Design the frame that carries a 2.5-inch, 15 mm drive into a server bay. Datum: middle of the bay's mouth; y rearward, z up.

- Bay: 18 mm pitch, 74 mm high. Guides leave channels from x = -8.95 to -0.45 at top and bottom.
- Drive: 69.85 x 100.45 mm, side face at x = -6.7, front at y = 11; M3 at y = 20.85 and 97.45, z = ±30.86. Air must pass along it. Its M3 screws have thin flat heads, 4.6 mm across.
- Lever: 13 mm wide, on a pin 2 mm across and 17 mm long at y = -3.5, z = 28.5; swings out 40 degrees and stops. Its heel, which draws the drive in, and the toe in front of it, which prises the drive out, are 6 mm wide and work through the top. 50 N at its tip puts 326 N on the pin.
- Release button: 10 mm wide, slides on 2 mm pins at (y, z) = (-6, -25.5) and (0, -8).
- Springs, 3.5 mm across: the lever's bears at y = 3, z = 20.5; the button's stands at z = -34.7.
- Shield behind the front: 0.15 mm tabs beside the drive, back to y = 26.
- 12,000 a year.

At 12,000 a year, with pivots, guides and a hollow front in one piece, this is an injection moulding, in flame-retardant PC-ABS.

The drive fills 15 of the 18 mm, so only one side can have a wall. That is a 2 mm web, countersunk so the drive's screws lie flush. A 48 mm opening turns the web into two arms and lets air along the drive. Rails 8 mm wide run in the 8.5 mm channels, and the 73.4 mm height leaves 0.3 mm above and below.

The front is a hollow box, formed by a side core, where lever and button lie. Its sides, 2 mm thick or more, hold the pins in 1.98 mm holes. The lever's pin reaches 1.8 mm into each side, so 326 N makes 326 / (2 × 2 × 1.8) = 45 MPa of bearing there, to be tested. The box's rear wall has five vents, a spigot for the lever's spring, and an edge that stops the open lever.

A shallow recess in each arm takes the shield's tab, so the drive still sits flat.

The model, in CadQuery:

```python
"""Carrier."""

import cadquery as cq

FLUSH_HEAD = 4.6
FLUSH_HOLE = 3.2
DRIVE_L = 100.45
DRIVE_Y = 11
DRIVE_HOLES = [(DRIVE_Y + DRIVE_L - y, s * 61.72 / 2) for y in (14, 90.6) for s in (-1, 1)]
CARRIER_W, CARRIER_H, CARRIER_WALL, RAIL_W, AIRWAY = 17.4, 73.4, 2, 8, 48
BEZEL_FRONT, BEZEL_WALL_Y, DRAFT = -9, 3, 0.5
PIVOT_Y = -3.5
PIVOT_Z = 28.5
HEEL_W = 6
HEEL_REST = 3
BUTTON_W = 10
BUTTON_TOP = -18.5
BUTTON_PINS = [(-6, -25.5), (0, -8)]
PIN_D = 2
LEVER_SPRING_Z = 20.5
SHIELD_T = 0.15
SHIELD_END = 26
SIDES = (-1, 1)


def block(x, y, z):
    """A box between the limits x, y and z."""
    size = [abs(b - a) for a, b in (x, y, z)]
    return cq.Workplane().box(*size).translate((sum(x) / 2, sum(y) / 2, sum(z) / 2))


WEB_X, DRIVE_X = -CARRIER_W / 2, -CARRIER_W / 2 + CARRIER_WALL
CARRIER_PINS = [(PIVOT_Y, PIVOT_Z), *BUTTON_PINS]


def make_bezel_room():
    """The hollow that lever and button lie in, with its vents; a side core forms it."""
    inside, half = CARRIER_H / 2 - CARRIER_WALL, -DRIVE_X
    room = (
        cq.Workplane("XZ", origin=(0, BEZEL_FRONT, 0))
        .moveTo(0, (inside + BUTTON_TOP - 2) / 2)
        .rect(2 * half, inside - BUTTON_TOP + 2)
        .extrude(BEZEL_FRONT - BEZEL_WALL_Y, taper=DRAFT)
        .moveTo(0, (BUTTON_TOP - inside) / 2)
        .rect(BUTTON_W + 0.6, inside + BUTTON_TOP)
        .extrude(BEZEL_FRONT - BEZEL_WALL_Y, taper=DRAFT)
    )
    wall = (BEZEL_WALL_Y, BEZEL_WALL_Y + CARRIER_WALL)
    room = room.union(block((-half + 0.2, half - 0.2), wall, (PIVOT_Z - HEEL_REST, inside - 0.2)))
    room = room.union(block((-HEEL_W / 2 - 0.4, HEEL_W / 2 + 0.4), (BEZEL_FRONT, 0), (inside - 1, CARRIER_H / 2)))  # for heel and toe
    for z in range(-14, 16, 7):
        room = room.union(block((-5, 5), wall, (z - 2.5, z + 2.5)))
    spigot = cq.Workplane("XZ", origin=(0, BEZEL_WALL_Y, LEVER_SPRING_Z)).circle(2.4 / 2).extrude(2)
    return room.cut(spigot)  # spigot of the lever's spring


half, back = CARRIER_H / 2, BEZEL_WALL_Y + CARRIER_WALL
side = cq.Workplane("YZ", origin=(WEB_X, 0, 0))
carrier = (  # bezel
    cq.Workplane("YZ", origin=(WEB_X, 0, 0))
    .moveTo((BEZEL_FRONT + back) / 2, -2.2 / 2)
    .rect(back - BEZEL_FRONT, CARRIER_H - 2.2)
    .extrude(CARRIER_W, taper=DRAFT)
    .moveTo((BEZEL_FRONT - 1) / 2, half / 2)
    .rect(-1 - BEZEL_FRONT, half)
    .extrude(CARRIER_W, taper=DRAFT)
)
carrier = (
    carrier
    .union(block((WEB_X, DRIVE_X), (back - 1, DRIVE_Y + DRIVE_L), (-half + 0.1, half - 0.1)))  # web
    .cut(block((WEB_X, DRIVE_X), (back, DRIVE_Y + DRIVE_L), (-AIRWAY / 2, AIRWAY / 2)))  # air passes along the drive
    .cut(block((DRIVE_X - SHIELD_T, DRIVE_X), (back, SHIELD_END + 0.5), (-half + 2.2, half - 2.2)))  # for the shield's tabs
)
carrier = (  # rails
    carrier.copyWorkplane(side)
    .pushPoints([(DRIVE_Y + DRIVE_L / 2, s * (half - 0.8)) for s in SIDES])
    .rect(DRIVE_L, 1.6)
    .extrude(RAIL_W, taper=DRAFT)
)
carrier = carrier.cut(make_bezel_room())
carrier = carrier.copyWorkplane(side).pushPoints(CARRIER_PINS).circle((PIN_D - 0.02) / 2).cutBlind(CARRIER_W)
carrier = (
    carrier.copyWorkplane(cq.Workplane("ZY", origin=(WEB_X, 0, 0)))
    .pushPoints([(z, y) for y, z in DRIVE_HOLES])
    .cskHole(FLUSH_HOLE, FLUSH_HEAD, 90, depth=CARRIER_WALL)
)

result = carrier
```
